Corner post for a 19-inch rack, used at all four corners: 12,000 a year, with money for one set of long tooling. Heights are from the deck it stands on, "in" from its outer side.

- Top beam rests at 1,922 mm and wraps it, 100.8 mm inside. M6 screws: both walls 12.5 mm in at 1,910.3 mm; outward wall also 21.5 mm in at 1,886 mm.
- Equipment face: EIA-310 squares, 9.5 mm after 80 micron paint, row 37.45 mm in. Nothing beyond 45 mm.
- Support rails cross its middle, backs 22 mm in, and run on past its inward side. They take one M6 screw at any unit.
- A spigot inside, 90 mm wide and 150 mm high, bears on the outer wall. Its central recess is 33.4 mm wide, 20.7 mm deep. M6 threads: 32 mm either side of centre, at 27.6 and 116.5 mm.

Load: 2,800 N down, hung all along its holes, and 50 N sideways at the top.

One tool set has to serve both hands, so every hole pattern is the same from either end: turned over, the post fits the next corner.

It is a 100 x 44.5 mm channel in 2 mm S235, roll formed because six bends on 12,000 posts would swamp a brake. A groove 32 mm wide over its metal brings the web in to the rails' backs, with squares in its floor for cage nuts, and fits the spigot's recess. The inward flange is only 20 mm, so rails pass it by 2 mm.

Squares are punched at 9.6 mm and finish at 9.44 mm under the paint. Notches mark the units' middles and stamped ticks their boundaries. Web slots, 10 x 7 mm, take the foot screws. The top beam's positions have 8 mm holes for weld nuts, at both ends.

Above the spigot, 50 N x 1,772 mm over about 820 mm³ gives 108 MPa. The 2,800 N adds 9 MPa over some 300 mm² and, as the post leans, raises the bending 1 / (1 - 2,800 / 14,600) = 1.24 times. Here 14,600 N is the spread load that would buckle it standing free: 7.84 EI/L², with I = 27,900 mm⁴ through the holes. Together that makes 143 MPa against 235 MPa. The holes lie some 27 mm in from the section's centroid, so the load also bends left and right posts towards each other: 2,800 N x 27 mm would add 92 MPa at the foot, and more as they lean. With both loaded alike, the top beam holds them apart with 2,800 x 27 / 1,772 = 43 N each, which cancels this bending all the way down. The post must not be loaded without it.

CAD program (FreeCAD, mm):

```python
"""Post. Alike at both ends: turned over, it serves every corner, and then gets its weld nuts at the top. The web's outer face lies on x = 0, and z = 0 is at mid-length, 961 mm above the deck."""

import math

import FreeCAD as App
import Part
from FreeCAD import Vector

HEIGHT = 2083
FRAME_W = 540
T = 2
THICK_T = 6
CLEAR = 6.6
U, HOLE_IN_U, ROWS_APART, SQUARE, OPENING = 44.45, 15.875, 465.1, 9.6, 451
CASTOR_H = 70
NOSE_H = 44
RUNNER_TOP = CASTOR_H + THICK_T + NOSE_H
BEAM_H = 25
DECK = RUNNER_TOP + BEAM_H
CAP_RISE = 15
POST_L, POST_D, POST_U = HEIGHT - DECK - CAP_RISE - 1, 100, 43  # the top beam rests on it at the stated height, and leaves 42 units clear
FLANGE, LIP, GROOVE_W, GROOVE_D = (FRAME_W - OPENING) / 2, 20, 32, 22
SQUARE_IN, ROUND_IN, NOTCH_D = (FRAME_W - ROWS_APART) / 2, 12.5, 3
SLOT_L, SLOT_W, SLOTS_APART = 10, 7, 64
TICK_IN, TICK_L, TICK_W, TICK_DEEP = 22, 7, 1, 0.2  # stamped between the units
UNITS = [(i - (POST_U - 1) / 2) * U for i in range(POST_U)]  # the middle of each unit, from the post's middle
LEVELS = [z + k * HOLE_IN_U for z in UNITS for k in (-1, 0, 1)]
TICKS = [z + U / 2 for z in UNITS[:-1]]
CAP_SCREWS = [(ROUND_IN, LEVELS[-1]), (21.5, POST_L / 2 - 36)]  # in from the web, up from the middle
SPARE_HOLES = [(14, POST_L / 2 - 65), (14, POST_L / 2 - 120)]
WELD_NUT_HOLE = 8  # at both ends, as one section serves every corner
FLANGE_HOLES = [(-x, end * z, d) for holes, d in ((CAP_SCREWS, WELD_NUT_HOLE), (SPARE_HOLES, CLEAR)) for x, z in holes for end in (-1, 1)]
LIP_HOLES = [(-ROUND_IN, z, CLEAR if z in LEVELS[1:-1] else WELD_NUT_HOLE) for z in LEVELS]

# a notch marks the middle of each unit
outline = Part.makePolygon([
    Vector(SQUARE / 2, 0, NOTCH_D / 2),
    Vector(SQUARE / 2, 0, SQUARE / 2),
    Vector(-SQUARE / 2, 0, SQUARE / 2),
    Vector(-SQUARE / 2, 0, -SQUARE / 2),
    Vector(SQUARE / 2, 0, -SQUARE / 2),
    Vector(SQUARE / 2, 0, -NOTCH_D / 2),
])
notch = Part.Arc(
    Vector(SQUARE / 2, 0, -NOTCH_D / 2),
    Vector(SQUARE / 2 + NOTCH_D / 2, 0, 0),
    Vector(SQUARE / 2, 0, NOTCH_D / 2),
).toShape()
notched_square = Part.Face(Part.Wire(outline.Edges + [notch])).extrude(Vector(0, T, 0))


def squares(origin, angle):
    """EIA-310 holes for cage nuts."""
    holes = [notched_square.translated(Vector(0, 0, z)) for z in UNITS]
    holes += [
        Part.makeBox(SQUARE, T, SQUARE, Vector(-SQUARE / 2, 0, z - SQUARE / 2))
        for z in LEVELS if z not in UNITS
    ]
    tool = Part.makeCompound(holes)
    tool.Placement = App.Placement(origin, App.Rotation(Vector(0, 0, 1), angle))
    return tool


# folded sheet: bends of radius T inside and 2 * T outside
corners = [  # x, y, bend radius
    # outer side, from the flange to the lip
    (-FLANGE, -POST_D / 2, 0),
    (0, -POST_D / 2, 2 * T),
    (0, T - GROOVE_W / 2, 2 * T),
    (T - GROOVE_D, T - GROOVE_W / 2, T),
    (T - GROOVE_D, GROOVE_W / 2 - T, T),
    (0, GROOVE_W / 2 - T, 2 * T),
    (0, POST_D / 2, 2 * T),
    (-LIP, POST_D / 2, 0),
    # and back along the inner side
    (-LIP, POST_D / 2 - T, 0),
    (-T, POST_D / 2 - T, T),
    (-T, GROOVE_W / 2, T),
    (-GROOVE_D, GROOVE_W / 2, 2 * T),
    (-GROOVE_D, -GROOVE_W / 2, 2 * T),
    (-T, -GROOVE_W / 2, T),
    (-T, T - POST_D / 2, T),
    (-FLANGE, T - POST_D / 2, 0),
]
points = [Vector(x, y, -POST_L / 2) for x, y, r in corners]
edges = []
last = points[0]
for i in range(1, len(points)):
    corner, r = points[i], corners[i][2]
    back = (points[i - 1] - corner).normalize()
    ahead = (points[(i + 1) % len(points)] - corner).normalize()
    start, end = corner + back * r, corner + ahead * r
    edges.append(Part.LineSegment(last, start).toShape())
    if r:
        middle = corner + (back + ahead) * (r * (1 - math.sqrt(0.5)))
        edges.append(Part.Arc(start, middle, end).toShape())
    last = end
edges.append(Part.LineSegment(last, points[0]).toShape())
post = Part.Face(Part.Wire(edges)).extrude(Vector(0, 0, POST_L))

# mounting flange
post = post.cut(squares(Vector(-SQUARE_IN, -POST_D / 2, 0), 0))
post = post.cut([
    Part.makeCylinder(d / 2, T, Vector(x, -POST_D / 2, z), Vector(0, 1, 0))
    for x, z, d in FLANGE_HOLES
])
post = post.cut([
    Part.makeBox(TICK_L, TICK_DEEP, TICK_W, Vector(-TICK_IN - TICK_L / 2, -POST_D / 2, z - TICK_W / 2))
    for z in TICKS
])

# floor of the groove
post = post.cut(squares(Vector(T - GROOVE_D, 0, 0), 90))

# web
y, r = (SLOT_L - SLOT_W) / 2, SLOT_W / 2
slot = Part.Face(Part.Wire([
    Part.LineSegment(Vector(-T, -y, -r), Vector(-T, y, -r)).toShape(),
    Part.Arc(Vector(-T, y, -r), Vector(-T, y + r, 0), Vector(-T, y, r)).toShape(),
    Part.LineSegment(Vector(-T, y, r), Vector(-T, -y, r)).toShape(),
    Part.Arc(Vector(-T, -y, r), Vector(-T, -y - r, 0), Vector(-T, -y, -r)).toShape(),
])).extrude(Vector(T, 0, 0))
post = post.cut([
    slot.translated(Vector(0, side * SLOTS_APART / 2, z))
    for side in (-1, 1) for z in UNITS
])

# lip
post = post.cut([
    Part.makeCylinder(d / 2, T, Vector(x, POST_D / 2 - T, z), Vector(0, 1, 0))
    for x, z, d in LIP_HOLES
])

result = post
Part.show(result)
```
